The user's second hand holds a spray gun by this part, which covers the cold 12 mm steel water pipe ahead of the gun's body. From the body's front face forward, the pipe runs on the axis to a metal fitting that starts at 277.5 mm; the body's two halves close round a 21.2 mm opening in a 2.5 mm wall, with open space behind it. For stowage, a 26.4 mm hollow passes over it at 25 to 47 mm, and a cradle for a 26 mm round carries it at 91 to 113 mm. The jet pushes back with about 30 N, gloves are wet, and 20,000 are needed a year.

The steel pipe carries pressure and bending, so this is a cover and a handle, and polypropylene is cheap, warm to touch and unharmed by detergent.

Its rear end has a 21 mm groove ahead of a 24 mm flange. When the gun's halves close, their wall drops into the groove and no screw is needed. The groove leaves only about 1 mm of wall. The pipe takes the bending, but it is free to slide in the cover, so the hand's push against the jet goes through this wall. That is acceptable: 30 N over about 65 mm² is 0.5 MPa, and polypropylene yields at about 30 MPa. For the first 156 mm the outside is a plain 26 mm, to suit the stowage. The front 120 mm is thicker and has ten rounded ribs, 34 mm across at 12 mm pitch, long enough for a gloved hand. It ends 1.5 mm short of the fitting.

A solid moulding would sink and cool slowly. Two tapered cores, drawn from opposite ends, hollow it out and leave a 3 mm web between them. The web's 12.4 mm hole centres the pipe close behind the hand.

CAD program (CadQuery, mm):

```python
"""Barrel. Along z from the gun's neck, which grips its groove."""

import cadquery as cq

BARREL_D, BARREL_L, RIBS, RIB_PITCH, RIB_D = 26, 276, 10, 12, 34
BARREL_PIPE_D = 12


def revolved(outside):
    """A round piece from its outside, as (diameter, z) points."""
    (_, low), (_, high) = outside[0], outside[-1]
    profile = [(0, low), *[(d / 2, z) for d, z in outside], (0, high)]
    return cq.Workplane("XZ").polyline(profile).close().revolve(360, (0, 0, 0), (0, 1, 0))


def barrel_cores():
    """The two cores leave a web between them, which centres the pipe."""
    web = BARREL_L - RIBS * RIB_PITCH
    return revolved([(19, -7), (16, web - 1.5)]), revolved([(BARREL_PIPE_D + 0.4, web - 1.5), (BARREL_PIPE_D + 0.4, web + 1.5), (22, web + 1.5), (24.4, BARREL_L + 1)])


web = BARREL_L - RIBS * RIB_PITCH
barrel = revolved([(24, -5.6), (24, -3.1), (21, -3), (21, 0.1), (BARREL_D, 0.2), (BARREL_D, web), (29, web + 3), (30, BARREL_L - 0.2), (24, BARREL_L)])
for k in range(RIBS):
    rib = cq.Solid.makeTorus(RIB_D / 2 - 3.5, 3.5, cq.Vector(0, 0, web + (k + 0.6) * RIB_PITCH))
    barrel = barrel.union(cq.Workplane(obj=rib))
for core in barrel_cores():
    barrel = barrel.cut(core)

result = barrel
```
